Each hollow fork of a driverless forklift needs a top plate, 300 a year, on which steel bins slide and rest. It joins a carriage face at the heel, two side plates 15 × 57 mm whose outer faces are 190 mm apart, and a nose that narrows from 190 mm at 1,000 mm from the heel to 140 mm at 1,150 mm. Half of a 1,500 kg load, spread over the first 1,000 mm, bends the fork with 3.7 kN·m at the heel. With the fork down, the plate's underside is 82 mm above the floor, while two floor rollers, 85 mm in diameter and 70 mm wide, stand below at 583 and 697 mm and rise to 90 mm when they rock.

The plate is the fork's upper flange. At 8 mm thick and 190 mm wide, with the two sides below, it gives a second moment of 1.32 million mm⁴, and its top face sees 59 MPa at the heel. S355 leaves a good margin for dropped bins.

The rollers stand higher than the plate's underside, so it needs a window: 84 × 200 mm, centred 640 mm from the heel. That gives 7 mm beside the rollers, and room at the ends when they rock. The window starts 540 mm out, where the moment has fallen to about 0.8 kN·m, so the 106 mm of plate left there is ample. Its corners are rounded to 25 mm to spare them from cracks.

The tip follows the nose and ends in 18 mm corners, which help the fork find its way under a bin. One laser cut makes it all, and the plate is welded on without holes or bends.

The part in FreeCAD (millimetres):

```python
"""Fork deck. y runs towards the tip, with the heel at y = 160; z = 0 is the plate's underside."""

import FreeCAD as App
import Part
from FreeCAD import Vector


def mirrored(half):
    """The points of a right half, then those of the left half backwards."""
    return [*half, *[(-p[0], *p[1:]) for p in half[::-1]]]


BOGIE_Y = 800
HEEL_Y = 160
FORK_W = 190
FORK_LONG = 1150
FORK_DECK_T = 8
FORK_TAPER = 150
FORK_TIP_W = 140
FORK_TIP = HEEL_Y + FORK_LONG


def outline(points, t):
    """A polygon plate of thickness t; a third number rounds that corner."""
    corners = [Vector(p[0], p[1], 0) for p in points]
    plate = Part.Face(Part.makePolygon(corners + corners[:1])).extrude(Vector(0, 0, t))
    for x, y, *radius in points:
        if radius and radius[0]:
            middle = Vector(x, y, t / 2)
            edges = [e for e in plate.Edges if e.CenterOfMass.distanceToPoint(middle) < 0.001]
            plate = plate.makeFillet(radius[0], edges)
    return plate


def rect(x0, x1, y0, y1, t, r):
    """A block of height t with its upright edges rounded."""
    block = Part.makeBox(x1 - x0, y1 - y0, t, Vector(x0, y0, 0))
    return block.makeFillet(r, [e for e in block.Edges if abs(e.CenterOfMass.z - t / 2) < 0.001])


NOSE_LINE = [(FORK_W / 2, FORK_TIP - FORK_TAPER), (FORK_TIP_W / 2, FORK_TIP)]

deck = outline(mirrored([(FORK_W / 2, HEEL_Y), NOSE_LINE[0], (*NOSE_LINE[1], 2 * FORK_DECK_T + 2)]), FORK_DECK_T)
deck = deck.cut(rect(-42, 42, BOGIE_Y - 100, BOGIE_Y + 100, FORK_DECK_T, 25))

result = deck
Part.show(result)
```
